- Carries a robot's radio box on the outside of an upright side plate. The emergency stop button sits on the back of that box.
- Datum: x forward from the rear end of the room, y outward from the side plate, z up from the box's underside.
- Side plate: M6 threads at x = 18 and 82, z = -42 and -117. A rail's foot covers x = 107 to 173, z = -62 to -26.
- Box: 1.5 kg, over x = 15 to 181 and y = 10 to 79. Its M6 holes are at x = 40 and 84, y = 44.8. A drain hole at x = 138 must stay open.
- The deck lies at z = -149.
- Load: a 200 N slap forward on the button, at z = 154.
- Rain and mud.
- 30 a year, one to a robot.

The slap on the button decides the thickness, not the 1.5 kg. It twists the shelf with 200 N × 154 mm = 31 N m. In a section of 100 x 4.76 mm that is 41 MPa of shear. Sheet of 3 mm would see about 100 MPa, close to the limit of 5052.

So I fold one angle from 4.76 mm 5052, laser-cut, with a 6 mm inside radius. The top leg is 100 mm long and reaches 89 mm out, under the full depth of the box. It ends at x = 100, which leaves the drain open and clears the rail's foot by 7 mm.

The upright leg goes down 146 mm, to 3 mm above the deck, and takes four screws 75 mm apart in height. Below the rail's foot it runs forward in a sloping toe. Two 6.6 mm holes hold the box.

The model, in build123d:

```python
"""Radio shelf, drawn where it stands on the robot: the brief's datum lies at x = -540, y = -175.24, z = 522, and outward is -y."""

from functools import cache
from build123d import *

T_GUIDE = 1.52
T_LID = 1.9
T_SHEET = 3.04
T_PLATE = 4.76
T_DECK = 7.94
BEND_R = {T_GUIDE: 6.5, T_LID: 2.5, T_SHEET: 4, T_PLATE: 6}
CLEAR = {3: 3.4, 4: 4.5, 5: 5.5, 6: 6.6, 8: 9, 10: 11, 16: 16.5}
DECK_Z = 373
CHEEK_Y = 167.3
CHEEK_OUT = CHEEK_Y + T_DECK
SHELF_X, SHELF_Z, SHELF_Y = (-540, -440), 522, 264
SHELF_SCREWS = [(x, z) for x in (-522, -458) for z in (405, 480)]
RADIO_BOLTS = [(-500, -220), (-456, -220)]
SIDE = Plane.XZ
HIGH = (Align.CENTER, Align.CENTER, Align.MAX)


def profile(corners, plane=Plane.XY):
    """A sketch of one closed outline. A corner (x, y, r) is rounded."""
    with BuildSketch(plane) as sketch:
        Polygon(*[corner[:2] for corner in corners], align=None)
        for x, y, radius in (corner for corner in corners if len(corner) > 2):
            fillet(sketch.vertices().sort_by_distance((x, y))[0], radius)
    return sketch.sketch


def angle_section(a, b, t, plane):
    """The section of a bent L, with its heel at 0 and legs a and b long."""
    ta, tb = t * a / abs(a), t * b / abs(b)
    return profile([(0, 0, BEND_R[t] + t), (a, 0), (a, tb), (ta, tb, BEND_R[t]), (ta, b), (0, b)], plane)


def drill(d, places, plane=Plane.XY, depth=None):
    """Holes square to a plane: through all, or from the plane down to a depth."""
    with Locations(*[plane.location * Pos(*place) for place in places]):
        if depth:
            Cylinder(d / 2, depth, align=HIGH, mode=Mode.SUBTRACT)
        else:
            Hole(d / 2, 1000)


def window(corners, plane=Plane.XY, mode=Mode.SUBTRACT):
    """An outline cut through all; with Mode.INTERSECT, what lies outside it is cut away."""
    extrude(profile(corners, plane), 1000, both=True, mode=mode)


def face(origin, way, x_dir=None):
    """The plane of a face that looks along way."""
    return Plane(origin, x_dir=x_dir or ((0, 1, 0) if abs(Vector(way).normalized().X) > 0.9 else (1, 0, 0)), z_dir=way)


AHEAD = (1, 0, 0)


def shelf(side, holes):
    with BuildPart() as bracket:
        extrude(angle_section(side * (SHELF_Y - CHEEK_OUT), DECK_Z + 3 - SHELF_Z, T_PLATE, face((SHELF_X[0], side * CHEEK_OUT, SHELF_Z), AHEAD)), 180)
        window([(SHELF_X[0], DECK_Z + 3, 4), (-360, DECK_Z + 3, 3), (-422, 430, 4), (SHELF_X[1], 430, 4), (SHELF_X[1], SHELF_Z + 1), (SHELF_X[0], SHELF_Z + 1)], SIDE, Mode.INTERSECT)
        drill(CLEAR[6], SHELF_SCREWS, SIDE)
        for d, places in holes:
            drill(d, places)
    return bracket.part


@cache
def make_radio_shelf():
    return shelf(-1, [(CLEAR[6], RADIO_BOLTS)])


result = make_radio_shelf()
```
